The nose of a small drone has a window between its upper and lower shells. This part fills it, hides what is behind, and lets a colour light show through.

Datum: the front corner of the nose outline on the centreline, at the window's lower edge; y rearward, z up, mm.
- Nose outline at z = 0, half: corners (0, 0) R90, (22, 2.8) R17, (30.9, 27.6) R60, running on toward (37.4, 62.6). Above it the sides lean inward by 3°.
- The window is 12 high. It ends at y 33.4 below and y 28.2 above, with R2.4 at the upper corner.
- Both shells have 1.2 mm walls and close on each other vertically, with the upper one lying on its back.
- The light stands at (0, 9.6, 3.7) and faces forward.
- It meets knocks at the nose, outdoors. It must stay in without screws or glue.
- 60,000 a year.

A dark, clear plastic hides the light's board by day and still passes its colour. Polycarbonate does this and takes knocks at the nose. It is injection moulded against a polished cavity.

The piece is a wrapped band 1.4 mm thick that follows the nose outline and its 3° lean, so the outside runs on from shell to shell. The lean also frees it from the mould, since both faces narrow the same way. Its edges stay 0.04 mm inside the window, for a fine joint line.

Four tabs hold it. Two at the sides reach 1.6 mm below the window and 0.8 mm above it, behind both shells. Two near the centreline reach behind the lower shell only. When the shells close, the visor cannot fall outward, and it needs no fastener. It can be stood in the upturned upper shell before the lower one goes on.

The tabs alone would not keep it in under a knock from outside, since they stop it only from falling outward. Each side runs on freely for 19 mm past the R17 corner, with a stiffness of at most about 3 × 2300 × 2.74 / 19³ = 2.8 N/mm, so some 3 N at its end would bend it 1.2 mm inward, clear of the shell's wall. The visor therefore relies on ribs behind it, and the shells have none yet, so as drawn it does not stay in under such a knock. Before it is made, the shells' designer must add four to each shell: one at each tab near the centreline, and one on each side 3 mm before the visor's end, at y 30.4 in the lower shell and y 25.2 in the upper. Behind the side tabs, the lower ribs would leave 8 mm of the end free to bend in. Each rib is 1 mm thick and 4 mm deep, stands 0.3 mm clear of the visor and its tabs, and reaches 3 mm past the window's edge. In the lower shell, the two near the centreline stand 7.5 mm from it and join the feet of the light's posts, since the 0.4 mm left between them is too thin a gap to mould. A knock then moves the visor in by 0.3 mm at the ribs, where 0.9 mm of the shells' 1.2 mm wall still stands against its edge.

The model, in build123d:

```python
"""Visor. The datum at the front corner of the nose lies at (0, -88.6, 44.3) here; y rearward, z up."""

import math
from build123d import *

WALL = 1.2
SPLIT_Z = 44.3
FLANK_X = 25.8
LEAN = 3.0
NOSE = [(0, -88.6, 90), (22.0, -85.8, 17), (30.9, -61, 60), (37.4, -26, 3)]
PLAN = [*NOSE, (FLANK_X, -12, 2), (FLANK_X, 78.6, 18)]
VISOR = [(-100, SPLIT_Z, 0), (-55.2, SPLIT_Z, 0), (-60.4, 56.3, 2.4), (-100, 56.3, 0)]  # (y, z, radius)
VISOR_PLAY = 0.04


def both(half):
    """A whole outline from its +x half."""
    return [*half, *((-x, y, r) for x, y, r in reversed(half) if x)]


def oblong(x0, x1, y0, y1, r=0.0):
    return [(x0, y0, r), (x1, y0, r), (x1, y1, r), (x0, y1, r)]


def contour(corners, z=0.0, inset=0.0):
    """The closed wire round corners (x, y, radius), moved inward by inset."""
    if sum(a[0] * b[1] - a[1] * b[0] for a, b in zip(corners, [*corners[1:], corners[0]])) < 0:
        corners = corners[::-1]
    points, turns = [Vector(x, y, z) for x, y, _ in corners], []
    for k, point in enumerate(points):
        a, b = (point - points[k - 1]).normalized(), (points[(k + 1) % len(points)] - point).normalized()
        turn = math.atan2(a.cross(b).Z, a.dot(b))
        point += Vector(-a.Y - b.Y, a.X + b.X) * (inset / (1 + a.dot(b)))
        r = corners[k][2] and max(corners[k][2] - math.copysign(1, turn) * inset, 0.2)
        reach = r * math.tan(abs(turn) / 2)
        turns.append((point - a * reach, r and point + (b - a).normalized() * (r / math.cos(turn / 2) - r), point + b * reach))
    edges = []
    for (start, middle, end), (following, _, _) in zip(turns, [*turns[1:], turns[0]]):
        if isinstance(middle, Vector):
            edges.append(Edge.make_three_point_arc(start, middle, end))
        edges.append(Edge.make_line(end, following))
    return Wire(edges)


def stack(corners, *levels):
    """A ruled loft of one outline through levels (z, inset)."""
    return Solid.make_loft([contour(corners, z, inset) for z, inset in sorted(levels)], ruled=True)


def prism(corners, z0, z1, inset=0.0):
    return Solid.extrude(Face(contour(corners, z0, inset)), (0, 0, z1 - z0))


def block(x0, x1, y0, y1, z0, z1):
    return prism(oblong(x0, x1, y0, y1), z0, z1)


def handed(shape, side):
    return shape if side > 0 else shape.mirror(Plane.YZ)


def pair(*shapes):
    return [handed(shape, side) for shape in shapes for side in (1, -1)]


def leaning(z):
    return (z - SPLIT_Z) * math.tan(math.radians(LEAN))


def visor_window(play=0.0):
    return Plane.YZ * prism(VISOR, -50, 50, -play)


def wall_band(outer, inner, z0, z1):
    """The layer of the upper shell's side between two depths."""
    form = lambda inset, more: stack(both(PLAN), (z0 - more, inset + leaning(z0 - more)), (z1 + more, inset + leaning(z1 + more)))
    return form(outer, 0) - form(inner, 1)


top = VISOR[2][1]
with BuildPart() as part:
    add(wall_band(0, WALL + 0.2, SPLIT_Z - 1, top + 1))
    add(visor_window(-VISOR_PLAY), mode=Mode.INTERSECT)
    # tabs: the two at the sides stand behind both shells, the two near the centreline behind the lower one only
    for x, y0, y1, tip in ((20, -67, -63, top + 0.8), (5, -95, -80, top - VISOR_PLAY)):
        for tab in pair(block(x, x + (4 if x < 10 else 20), y0, y1, 0, 100)):
            add(wall_band(WALL + 0.15, WALL + 1.1, SPLIT_Z - 1.6, tip) & (tab & prism(both(PLAN), 0, 100, WALL + 0.17)))

result = part.part
```
